Each of two trip arms on a plastering machine swings 41 degrees on a 12 mm shaft when the ceiling presses it down, and this part joins arm, shaft and tail. It sits between bush flanges 25.4 mm apart, above a plate 19 mm below the shaft's axis; a 20 × 2.5 mm stainless tube leads forward from it, past bearing blocks that reach 22 mm from the axis, and a stainless tail 6 mm thick hangs from its middle, pulled by a spring with up to 104 N at 65 mm. The shaft must be locked to it by a 4 mm pin driven from above, wet mortar falls on it, and 600 are needed a year.

Tube and tail are stainless and are welded on, so the hub is 304 too. Square bar of 25 mm gives flat faces for both welds and fits between the flanges with 0.2 mm on each side. It is sawn to length; drilling and reaming wait until the arm is welded, so heat can't pull the bore out of line.

As the arm rises, the hub's rear lower corner swings down, at most √(12.5² + 12.5²) = 17.7 mm from the axis, which clears the plate by 1.3 mm. A 30 mm bar would touch.

The nose runs 24 mm forward of the axis. That puts the tube's weld 2 mm beyond the bearing blocks.

The pin's hole crosses the shaft's axis 8 mm to one side of the hub's middle. There the pin passes the 6 mm tail with 3 mm to spare. The spring's torque is at most 104 N × 65 mm = 6.8 N m, light work for this section.

The part in CadQuery (millimetres):

```python
"""Arm hub."""

import cadquery as cq

LEAD_IN = 0.5  # chamfer at the mouths of seats
HUB, HUB_NOSE, HUB_PIN, ARM_SHAFT = 25, 24, 8, 12

hub = (
    cq.Workplane("XZ", origin=(0, HUB / 2, 0))
    .rect(HUB, HUB)
    .extrude(HUB / 2 + HUB_NOSE)
    .faces(">X")
    .workplane(origin=(0, 0, 0))
    .hole(ARM_SHAFT)
    .faces("<X or >X")
    .edges("%CIRCLE")
    .chamfer(LEAD_IN)
    .faces(">Z")
    .workplane(origin=(HUB_PIN, 0, 0))
    .hole(4)
)

result = hub
```
